Spilt samples and 70% ethanol must not run into a thermal cycler through the joint between its deck and its top cover. We need a seal for that joint.

Measure from the deck's centre:

- **Deck:** its rim is a flat ledge, 188 x 160 mm outside with 2 mm corners. Inside the ledge the deck rises through the cover as a block of 178 x 150 mm.
- **Cover:** a 3 mm plastic skin with an opening of 179 x 151 mm. Its underside ends up 2.67 mm above the ledge. It is lowered from above and held only at its sides, so it must not be pushed up.
- **Screw heads:** they start at X ±96, outside the ledge.

The joint does not move in use, but has to stay closed for the instrument's life at room temperature or somewhat above. The seal must stay put while the cover is lowered. Plan on 3,000 a year.

A lightly held plastic cover calls for a seal that closes with little force. Solid rubber squeezed this far would bow the skin, so I use closed-cell silicone sponge. Closed cells do not soak up the spill, and silicone stands ethanol.

The sheet is 4 mm thick. In the 2.67 mm gap it is squeezed by a third, which leaves some reserve for a cover that is not quite flat.

The ring is 188 x 160 mm outside and 179 x 151 mm inside. It covers the ledge out to its edge, and its inner edge lines up with the cover's opening, so it does not show and stays 0.5 mm clear of the raised deck. That makes it 4.5 mm wide, a little more than it is thick, so it flattens rather than tips over.

It is cut in one piece on a steel-rule die, so no corner has a joint that could leak. An adhesive back holds it on the deck while the cover comes down.

The model, in CadQuery:

```python
"""Rim gasket."""

import cadquery as cq

DECK_X = 89.5
DECK_FRONT = 7
DECK_BACK = 158
DECK = (2 * DECK_X, DECK_BACK - DECK_FRONT)
DECK_GASKET_T = 4
DECK_LAP = 4.5


def grown(size, by):
    return size[0] + 2 * by, size[1] + 2 * by


outside = grown(DECK, DECK_LAP)
inside = DECK
radii = (2, 0.5)
t = DECK_GASKET_T

opening = cq.Workplane("XY").rect(*inside).extrude(t).edges("|Z").fillet(radii[1])

gasket = (
    cq.Workplane("XY")
    .rect(*outside)
    .extrude(t)
    .edges("|Z")
    .fillet(radii[0])
    .cut(opening)
)

result = gasket
```
